Each pole of a 160 A switch needs a conductor that leads from the fixed contact inside its plastic cell to a cable lug outside. Distances are measured outward from the rotor's axis.

- Fixed contact: copper, 4 mm thick, from 23 to 45 mm. It stands at right angles to this part, with a slot 4.1 mm wide, open outward, from 39 to 45 mm. The joint between the two must carry the full current for good.
- Cell wall: from 46.5 to 49 mm, with an opening 14.1 x 4.3 mm that closes round the part. The wall must hold it against pull and push from the cable.
- Lug: for 70 mm² cable, M8 bolt at 65 mm.
- Neighbouring poles are 35 mm apart and need at least 5.5 mm of air between conductors.
- 160 A continuous, in a closed cabinet at up to 40 °C.
- Yearly need: 16,000.

At 16,000 a year a blanking tool pays, so the terminal is a flat piece of 4 mm copper strip with every feature in its outline.

It is 20 mm wide, which backs the 16 mm washer of an M8 bolt all round and leaves 15 mm of air to the next pole. The hole is 8.5 mm.

Where it passes the wall, two notches narrow it to 14 mm over 2.75 mm. The 2.5 mm wall closes into them, so the shoulders take the cable's pull and push. This waist has 56 mm², or 2.9 A/mm².

The inner end has a slot 4.1 wide and 6 deep that crosses the contact's own slot, like a half-lap joint. Four faces of 6 x 4 mm meet there, 96 mm² for the braze, with 0.05 mm to each side for the filler. The part is silvered after brazing, so that the heat doesn't spoil the coat.

The model, in OpenSCAD:

```openscad
// Terminal. Its waist lies in the cell's wall, and its slot crosses the fixed contact's.

$fn = 96;

WALL = 2.5;
SWITCH_H = 98;
BAR_WIDE = 20;
BAR_T = 4;
BOLT_HOLE = 8.5;  // M8, for lugs of 70 mm2
TERMINAL_FROM = 33;
TERMINAL_TO = 75;
TERMINAL_BOLT = 65;
WAIST = [14, WALL + 0.2];  // the waist's width and length
BLADE_TO = 45;

top = SWITCH_H / 2;
lap = (TERMINAL_FROM + BLADE_TO) / 2;

// A rectangle by its edges.
module span(x0, x1, y0, y1, r = 0) {
    translate([(x0 + x1) / 2, (y0 + y1) / 2])
        if (r > 0)
            offset(r = r)
                square([abs(x1 - x0) - 2 * r, abs(y1 - y0) - 2 * r], center = true);
        else
            square([abs(x1 - x0), abs(y1 - y0)], center = true);
}

linear_extrude(height = BAR_T, center = true)
    difference() {
        span(-BAR_WIDE / 2, BAR_WIDE / 2, TERMINAL_FROM, TERMINAL_TO, 2);
        span(-BAR_T / 2 - 0.05, BAR_T / 2 + 0.05, 0, lap);
        for (s = [1, -1])
            span(s * WAIST[0] / 2, s * BAR_WIDE, top - WAIST[1], top + 0.05);
        translate([0, TERMINAL_BOLT])
            circle(d = BOLT_HOLE);
    }
```
